- Job: screws a pressure switch into its port, leads the fluid to a rubber diaphragm and carries everything above.
- Heights run from the stud's free end.
- Port: G1/4 to ISO 228, 14 deep, sealed by a washer on its flat face. Tightened by spanner to 25 N m.
- Diaphragm: 9.2 across, rim bead 1.3 wide and 1.5 high on the wet side. The bead needs a flat seat at 14.8. In the middle the wet face dips to 14.9.
- Guide bush: 18.5 across, sits at 16.0; something above centres it finally.
- Spring cage: M20 x 1, its end at 17.4, pulls with 3,000 N when tightened.
- Housing: its O-ring, 20 x 1, lies on a flat face at 26.5.
- Oil, water or air to 100 bar, with spikes that should be softened; -10 to 75 °C.
- 20,000 a year.

The part is wetted by water and gripped by a spanner, so I turn it from 304 hexagon bar, 24 across flats. That leaves 1.9 mm of wall at the relief of the M20 thread.

The stud is 12 mm long. 25 N m pulls it with about 25 / (0.2 × 0.01316) = 9,500 N. Its weakest section, the thread root round the 4 mm inlet, has 90 mm²: 105 MPa. The inlet stops before the undercut, and a 1.2 mm hole goes on to soften spikes.

The diaphragm's pocket is 9.4 mm across and 1.2 mm deep. In its floor a chamber 5.5 mm across and 0.4 mm deep keeps the dipped rubber 0.5 mm off the small hole, so the rubber can't close it. The bush gets an 18.8 mm pilot, loose enough for the cage to centre it. Seat and shoulder are cut in one chucking, since the step between them sets the bead's squeeze.

CAD program (CadQuery, mm):

```python
"""Body."""

from math import radians, tan
import cadquery as cq

RELIEF_W = 2  # run-out of a 1 mm thread
SLOPE = tan(radians(30))  # chamfers on hexagons
POINT = tan(radians(20))  # point of a 140 degree drill
STUD_D = 13.16
STUD_L = 12
STUD_LEAD = 1
UNDERCUT_D, UNDERCUT_W = 11.2, 2.1
HEX_AF, HEX_D, HEX_H = 24, 26.5, 14.5
SHOULDER_D, HEX_FACE_D = 23, 24.4
HEX_TOP = STUD_L + HEX_H
INLET_D, INLET_L, THROTTLE_D = 4, 9, 1.2
POCKET_Z, POCKET_D, POCKET_H = 14.8, 9.4, 1.2  # holds the diaphragm
CHAMBER_D, CHAMBER_H = 5.5, 0.4  # keeps the dished diaphragm off the throttle hole
PILOT_D, PILOT_H, BODY_RELIEF_D = 18.8, 0.9, 20.2  # the pilot holds the guide bush until the cage centres it
CAGE_THREAD = 20
BUSH_Z = POCKET_Z + POCKET_H


def section(*points):
    """Half section of a round piece, from (diameter, height) points."""
    return cq.Workplane("XZ").polyline([(d / 2, z) for d, z in points]).close()


BODY_OUTSIDE = [
    (STUD_D - 2 * STUD_LEAD, 0), (STUD_D, STUD_LEAD),
    (STUD_D, STUD_L - UNDERCUT_W - (STUD_D - UNDERCUT_D) / 2 * SLOPE),
    (UNDERCUT_D, STUD_L - UNDERCUT_W), (UNDERCUT_D, STUD_L), (SHOULDER_D, STUD_L),
    (HEX_D, STUD_L + (HEX_D - SHOULDER_D) / 2 * SLOPE),
    (HEX_D, HEX_TOP - (HEX_D - HEX_FACE_D) / 2), (HEX_FACE_D, HEX_TOP)]

hexagon = (
    cq.Workplane("XY")
    .polygon(6, HEX_AF, circumscribed=True)
    .extrude(HEX_TOP)
    .rotate((0, 0, 0), (0, 0, 1), 30)
)
body = section((0, 0), *BODY_OUTSIDE, (0, HEX_TOP)).revolve(360, (0, 0), (0, 1)).intersect(hexagon)

for d, floor in ((CAGE_THREAD, BUSH_Z + PILOT_H), (PILOT_D, BUSH_Z), (POCKET_D, POCKET_Z),
                 (CHAMBER_D, POCKET_Z - CHAMBER_H), (THROTTLE_D, 0)):
    body = body.faces(">Z").workplane(origin=(0, 0, 0)).hole(d, HEX_TOP - floor)

# thread relief
relief = (
    cq.Workplane("XY", origin=(0, 0, BUSH_Z + PILOT_H))
    .circle(BODY_RELIEF_D / 2)
    .extrude(RELIEF_W)
)
inlet = section(
    (0, 0), (INLET_D, 0), (INLET_D, INLET_L), (0, INLET_L + INLET_D / 2 * POINT)
).revolve(360, (0, 0), (0, 1))

result = body.cut(relief).cut(inlet)
```
